Guests see this strip: it is the metal cladding on the top member of a fridge's glass door.

Datum: the door's front face and top edge.
- The door is 590 mm wide. The member is 40 mm high and 32 mm deep, and meets the uprights' cladding at 45°.
- It is bonded to a plastic core that starts 0.6 mm behind the face and 0.6 mm below the top edge. The core's front lip ends 39.4 mm down and 5 mm back, and must not show from the front.
- A pivot sleeve of 12.1 mm enters the top edge 11 mm from the right end and 14 mm behind the face. Its rim, 16 mm across, lies on this part. A different piece locates the sleeve.
- Wiped daily with detergent, splashed with drinks.
- 3,000 a year.

Daily detergent and acidic drinks call for stainless 304. The core gives the stiffness, so 0.6 mm is enough, and it fills exactly the space left over the core.

Three flat parts wrap the core: a 32 mm top edge, the 40 mm face, and a 4.4 mm return that covers the core's lip to within 0.6 mm of its end. The return is over seven sheet thicknesses wide, so the brake can still grip and fold it.

The mitres are cut by laser in the flat, before folding, which saves trimming a finished profile. The face and the return stop 0.2 mm short of the true mitre line, measured along the strip, so neighbouring strips don't push each other off the core. The top edge stops 1.4 mm short of the door's end, to clear the upright's bend, and leaves 0.8 mm of the core bare at the corner.

The sleeve's hole is 12.5 mm. That leaves 0.2 mm all round, so the sheet never steers the pivot, and the 16 mm rim still covers the hole's edge.

The part in OpenSCAD (millimetres):

```openscad
// Top face, drawn upside down: the door's top edge is at z = 0, the face rises from it, and the door's right end is at -x.

$fn = 96;

SKIN = 0.6;
SEAM = 0.2;
DOOR_W = 590;
DOOR_T = 32;
DOOR_Y = 6;
FRAME = 40;
LIP_Y = 5;
PIVOT_X = 284;
PIVOT_Y = 20;
SLEEVE_D = 12;

eps = 0.01;

// Quarter arc about a centre, starting at angle a and turning by +90 or -90.
function quarter(centre, r, a, turn) =
    let (steps = $fn / 4)
    [for (i = [0 : steps]) centre + r * [cos(a + turn * i / steps), sin(a + turn * i / steps)]];

// Stainless cladding of a door member, mitred in the flat.
module make_cladding(length) {
    end = length / 2 - SEAM;
    bend = 2 * SKIN;
    half = [
        [end - bend, -eps],
        [end - bend, bend],
        [end - FRAME + bend, FRAME - bend],
        [end - FRAME, FRAME - bend],
        [end - FRAME, FRAME + eps]
    ];
    low = [bend, bend];
    high = [bend, FRAME - bend];
    sheet = concat(
        [[LIP_Y - SKIN, FRAME]],
        quarter(high, bend, 90, 90),
        quarter(low, bend, 180, 90),
        [[DOOR_T, 0], [DOOR_T, SKIN]],
        quarter(low, bend - SKIN, 270, -90),
        quarter(high, bend - SKIN, 180, -90),
        [[LIP_Y - SKIN, FRAME - SKIN]]
    );
    outline = concat(half, [for (i = [len(half) - 1 : -1 : 0]) [-half[i][0], half[i][1]]]);

    intersection() {
        rotate([90, 0, 90])
            linear_extrude(height = 2 * end, center = true)
                polygon(sheet);
        translate([0, DOOR_T + eps, 0])
            rotate([90, 0, 0])
                linear_extrude(height = DOOR_T + 2 * eps)
                    polygon(outline);
    }
}

module sleeve_hole() {
    translate([-PIVOT_X, PIVOT_Y - DOOR_Y, -SKIN])
        cylinder(d = SLEEVE_D + 0.5, h = 3 * SKIN);
}

difference() {
    make_cladding(DOOR_W);
    sleeve_hole();
}
```
